- Closes the side of a camera fork's arm, left or right, and must be watertight under 3 m of water and gas-tight at 0.5 bar from inside.
- Datum: the arm's outer face; x from its rear end, z from its middle line, y outward.
- Arm face: 111 x 52 mm. Its opening runs from x = 5.5 to 107 and 17.5 mm up and down.
- M2 threads at (3, 0) and at x = 13, 57 and 102, z = ±21.5.
- A 1 mm rubber gasket, to be squeezed to 0.8.
- Parts stand out of the opening: a pinion by 2.3 mm between x = 6 and 10, a motor by 5.3 mm from x = 15 to 79, and its bracket by 3.3 mm from x = 13. Screw heads stand out by up to 2.7 mm as far as x = 104, and gear teeth by 1 mm as far as x = 106. A gear's hub at x = 61 stands out by 5.45 mm, and the cover must keep it on its pin.
- A lamp in front of the arm stands out 9 mm.
- It scrapes along pipe walls. 300 a year.

Gear and motor need room outside the arm, so the cover is a shallow lid, milled from 6061 plate with the outside first. It is 7.2 mm thick and ends 8 mm from the arm's face, behind the lamp's edge. Its long edges slope at 30 degrees and its rear end is bevelled too, so it slides past obstacles.

Inside are two depths. Over the pinion the pocket is 2.2 mm deep, which leaves solid metal round the rear screw. Over the rest it is 4.8 mm. With the gasket squeezed, its floor lies 5.6 mm from the arm, 0.15 mm from the gear's hub, and keeps the gear on its pin.

The floor is 2.4 mm thick, 1.9 mm under a shallow outside recess and 1.5 mm at its long edges, where the outside slopes. At 0.5 bar across 35 mm, the thin part sees less than 15 MPa. The gas pushes with about 180 N, or 25 N on each of seven screws. Their heads sit in counterbores, 1.8 mm above the gasket, and stand up to 1 mm out of the sloping edges. The shape is symmetrical about its middle line, so one piece fits both arms.

CAD program (FreeCAD, mm):

```python
"""Cheek cover. Here x is the brief's x + 163, y runs along the brief's z, and z is the brief's y + 34: the distance from the fork's middle."""

import math
import FreeCAD as App
import Part
from FreeCAD import Vector

GASKET_GAP = 0.8
CLEAR = {2: 2.4, 2.5: 2.9, 3: 3.4, 4: 4.5, 5: 5.5, 6: 6.6}  # ISO 273 clearance holes
FORK_X = (163, 274)
FORK_Y = 34
FORK_Z = 26
ARM_ROOM_X = (168.5, 270)
ARM_ROOM_Z = 17.5
CHEEK_Y, CHEEK_FLAT, CHEEK_SLOPE, CHEEK_ROOM, CHEEK_SEAT = 42, 16, 30, 39.6, 36.6
CHEEK_SCREWS = [(166, 0)] + [(x, s * 21.5) for x in (176, 220, 265) for s in (-1, 1)]
PAN_GEAR_X = 169
GEAR_W = 3.5


def path(corners, z):
    """Lines through the corners, rounded where a corner has a radius."""
    points, edges, ends = [Vector(c[0], c[1], z) for c in corners], [], []
    for k, (here, corner) in enumerate(zip(points, corners)):
        back, ahead = points[k - 1] - here, points[(k + 1) % len(points)] - here
        back, ahead = back / back.Length, ahead / ahead.Length
        half = back.getAngle(ahead) / 2
        leg = corner[2] / math.tan(half)
        middle = (back + ahead) / (back + ahead).Length
        ends.append((here + back * leg, here + middle * (corner[2] / math.sin(half) - corner[2]), here + ahead * leg))
    for k, (start, middle, end) in enumerate(ends):
        edges.append(Part.Arc(start, middle, end).toShape())
        onward = ends[(k + 1) % len(ends)][0]
        if (onward - end).Length > 1e-6:
            edges.append(Part.LineSegment(end, onward).toShape())
    return Part.Wire(edges)


def rect(u0, u1, v0, v1, r):
    return [(u0, v0, r), (u1, v0, r), (u1, v1, r), (u0, v1, r)]


def both_halves(half):
    """Corners of the +u half, bottom to top, and their mirror image."""
    return [*half, *[(-u, v) for u, v in reversed(half)]]


def prism(corners, start, end):
    """Extrudes a plan (x, y) along Z."""
    return Part.Face(path(corners, start)).extrude(Vector(0, 0, end - start))


def holes(points, d, depth):
    """Holes that open at the top of the cheek."""
    return [Part.makeCylinder(d / 2, depth, Vector(x, y, CHEEK_Y - depth)) for x, y in points]


def plan_of(half):
    """Corners of the -y half, rear to front, and their mirror image."""
    return [*half, *[(x, -y, r) for x, y, r in reversed(half)]]


(back, tip), (rear, front) = FORK_X, ARM_ROOM_X
inner, drop = FORK_Y + GASKET_GAP, (FORK_Z - CHEEK_FLAT) * math.tan(math.radians(CHEEK_SLOPE))

front_view = [Vector(back, y, z) for y, z in both_halves([(FORK_Z, inner), (FORK_Z, CHEEK_Y - drop), (CHEEK_FLAT, CHEEK_Y)])]
cover = Part.Face(Part.makePolygon(front_view + front_view[:1])).extrude(Vector(tip - back, 0, 0))

side_view = [Vector(x, -FORK_Z, z) for x, z in [(back, inner), (tip, inner), (tip, CHEEK_Y), (back + 7, CHEEK_Y), (back, CHEEK_Y - 0.7 * drop)]]
cover = cover.common(Part.Face(Part.makePolygon(side_view + side_view[:1])).extrude(Vector(0, 2 * FORK_Z, 0)))

cover = cover.cut(prism(plan_of([(rear + 2.5, -1.5, 1), (rear, -4.5, 2.2), (rear, -ARM_ROOM_Z, 4.2), (front, -ARM_ROOM_Z, 4.2)]), inner, CHEEK_SEAT + 0.4))
cover = cover.cut(prism(plan_of([(PAN_GEAR_X + GEAR_W + 1, -ARM_ROOM_Z, 2.2), (front, -ARM_ROOM_Z, 4.2)]), inner, CHEEK_ROOM))
cover = cover.cut(prism(rect(232, 269, -10, 10, 4.2), CHEEK_Y - 0.5, CHEEK_Y))
for hole in holes(CHEEK_SCREWS, CLEAR[2], 10) + holes(CHEEK_SCREWS, 4.2, CHEEK_Y - CHEEK_SEAT):
    cover = cover.cut(hole)

result = cover.removeSplitter()
Part.show(result)
```
